Close the top of a motor pod on a drone, and carry the motor's controller beneath.

- Datum: the motor's upright axis, with the boom toward +x.
- The pod is 80 mm across, with a flat side at x 36. It has M3 threads at x 29, y 0 and at x -17, y 30 and -30.
- The controller is a potted case, 52 x 34 mm, with its middle at x -8. It cools through its top face, which has two M3 threads 8 mm deep, 36 mm apart along x.
- It weighs 75 g and works hardest in hover, for a few minutes at a time. The propeller below draws air down past the pod.
- Rain falls on this part.
- 160 a year.

This cover is also the heat sink. It is 1.5 mm aluminium, because the heat must spread sideways from the controller's face to the whole disc: about 4,900 mm² against 1,770, or 2.8 times the area. The air that the propeller draws down passes over it. A plastic lid would keep the heat in the case.

The load is only the controller's 75 g, so thickness is set by heat and flatness, not by strength.

Its outline is the pod's own, 80 mm with the flat at 36 mm, so nothing overhangs. Five holes of 3.4 mm suit M3 screws: three for the pod and two for the controller. An M3 x 8 screw passes 1.5 mm of lid and has 6.5 mm left for the 8 mm threads.

The controller comes off with the lid, so it can be changed without touching the motor's mounting.

A flat plate with round holes is a plain laser job.

The part in OpenSCAD (millimetres):

```openscad
// Pod lid.

$fn = 192;

SIDES = [1, -1];
POD_D = 80;
POD_FLAT = 36;
POD_LID = 1.5;
POD_SCREWS = [[29, 0], [-17, 30], [-17, -30]];
ESC_X = -8;
ESC_HOLES = 36;

module pod_outline() {
    difference() {
        circle(d = POD_D);
        translate([POD_FLAT + 10, 0])
            square([20, POD_D], center = true);
    }
}

module lid() {
    linear_extrude(POD_LID)
        difference() {
            pod_outline();
            for (at = POD_SCREWS)
                translate(at) circle(1.7);
            for (way = SIDES)
                translate([ESC_X + way * ESC_HOLES / 2, 0]) circle(1.7);
        }
}

lid();
```
